- Holds a spray pump and a flow meter upright behind a helicopter's rear legs.
- Datum: the level line through two M4 bolts, 18 mm each side of the centre plane, which stick out aft from a flat block.
- Pump: 0.27 kg, foot 60 x 52 mm, four 3.4 mm holes at 24 mm each side, 106 and 146 mm below the datum. Its weight lies about 22 mm aft of its foot.
- Flow meter: two 3.4 mm holes at 16 mm each side, 47 mm below.
- A sheet hanger stands 24 mm ahead of the block's face. It has 3.4 mm holes in line with the pump's upper pair and may be used for support.
- 2 g in flight, steady vibration, splashes of crop chemicals. 200 a year.

Everything to be carried bolts to one upright plane, so a flat plate is enough and no bend is needed. I laser cut it from 2.5 mm 6061 and anodise it black.

At 2 g the pump weighs 5.3 N and tips the plate with 5.3 x 22 = 117 N mm. That gives about 4 MPa across the row of pump holes, so strength is no issue; shaking is. The pump hangs over 100 mm below the bolts. Its upper holes therefore also take spacers to the hanger ahead, which stop the plate from swinging fore and aft.

The plate is 64 mm wide at the pump, 2 mm past its foot on each side, and narrows to 52 mm at the top. Two windows 28 mm wide take out metal between the rows of holes.

The part in build123d (millimetres):

```python
"""Pump bracket. Its origin lies 335 below the datum, in the centre plane and in the aft face, which carries the pump; x runs across, y up and z forward."""

import math
from build123d import *

LEG_TOP = 335
LEG_BOLT_Y = 18
PUMP_HOLES = [(y, z) for y in (-24, 24) for z in (189, 229)]
SIDES = (-1, 1)


def sin(a):
    return math.sin(math.radians(a))


def cos(a):
    return math.cos(math.radians(a))


def outline(points):
    """A face in XY through corners (x, y) or (x, y, radius)."""
    if sum(a[0] * b[1] - b[0] * a[1] for a, b in zip(points, points[1:] + points[:1])) < 0:
        points = points[::-1]
    runs = []
    for a, b, c in zip(points[-1:] + points[:-1], points, points[1:] + points[:1]):
        p, r = Vector(*b[:2]), b[2] if len(b) > 2 else 0
        u, v = (Vector(*a[:2]) - p).normalized(), (Vector(*c[:2]) - p).normalized()
        half = u.get_angle(v) / 2
        t = r * cos(half) / sin(half)
        runs.append((p + u * t, p + (u + v).normalized() * (r / sin(half) - r) if r else None, p + v * t))
    edges = []
    for (a, m, b), (c, _, _) in zip(runs, runs[1:] + runs[:1]):
        edges += [Edge.make_three_point_arc(a, m, b)] if m is not None else []
        edges += [Edge.make_line(b, c)] if (c - b).length > 1e-6 else []
    return Face(Wire(edges))


def oblong(x0, y0, x1, y1, r=0):
    return outline([(x0, y0, r), (x1, y0, r), (x1, y1, r), (x0, y1, r)])


METER_Z, METER_HOLES = 288, (-16, 16)

with BuildPart() as bracket:
    with BuildSketch():
        add(outline([(-26, LEG_TOP + 9, 4), (26, LEG_TOP + 9, 4), (32, 240, 20), (32, 176, 4), (-32, 176, 4), (-32, 240, 20)]))
        with Locations(*[(s * LEG_BOLT_Y, LEG_TOP) for s in SIDES]):
            Circle(4.5 / 2, mode=Mode.SUBTRACT)
        with Locations(*PUMP_HOLES, *[(y, METER_Z) for y in METER_HOLES]):
            Circle(3.4 / 2, mode=Mode.SUBTRACT)
        for z0, z1 in ((186, 274), (300, 326)):
            add(oblong(-14, z0, 14, z1, 6), mode=Mode.SUBTRACT)
    extrude(amount=2.5)

result = bracket.part
```
